A robot's foam-filled tyre is slipped over its rim from the outside, and this removable part then keeps the tyre's bead from walking off in a skid turn, when the ground pushes sideways with about 150 N. Seen from the rim's end face, the datum, the rim is a nylon ring of 127 mm outside and 116 mm inside, with six M2.5 threads, 6.5 mm deep, on a 121.6 mm circle; the bead lies level with that face from 127 mm outward, and beyond 136 mm the sidewall bulges out until it stands 2.5 mm proud. It scrapes along kerbs in mud and rain, and 160 are needed a year.

A flat ring does this, and it can be cut by laser from 6061 sheet in one go, holes included; only their countersinks are drilled afterwards. At 134 mm across it laps 3.5 mm over the bead and stays clear of the bulging sidewall. The bore is 115 mm, so the ring covers the rim's whole end face.

I choose 2.5 mm for the thickness, so the ring lies level with the sidewall and the rubber meets the kerb with it; the screw heads must not stand out either. The side push is small: even if all 150 N fell beside one M2.5 screw, the ring's overhang would make them about 400 N, which the screw bears. So does its thread: an 8 mm screw reaches 5.5 mm into the nylon and would have to shear about 35 mm² of it, which at 25 MPa holds almost 900 N.

The holes are 2.8 mm. Left plain, they would fail at the kerb: button heads would stand 1.4 mm proud of ring and rubber, and be ground away first. So each hole has a 90° countersink of 5.5 mm on the outer face, for a flat-headed M2.5 screw. It goes 1.35 mm deep into the 2.5 mm sheet and leaves 0.55 mm to the bore. Grey anodising protects the ring from mud and wet.

CAD program (CadQuery, mm):

```python
"""Bead ring."""

import cadquery as cq

DISH_D = 116
RING_D = 134
RING_T = 2.5

result = (
    cq.Workplane("XY")
    .circle(RING_D / 2)
    .circle((DISH_D - 1) / 2)
    .extrude(RING_T)
    .faces(">Z")
    .workplane(origin=(0, 0, RING_T))
    .polarArray(60.8, 30, 360, 6)
    .cskHole(2.8, 5.5, 90)  # flat heads, level with the outer face
)
```
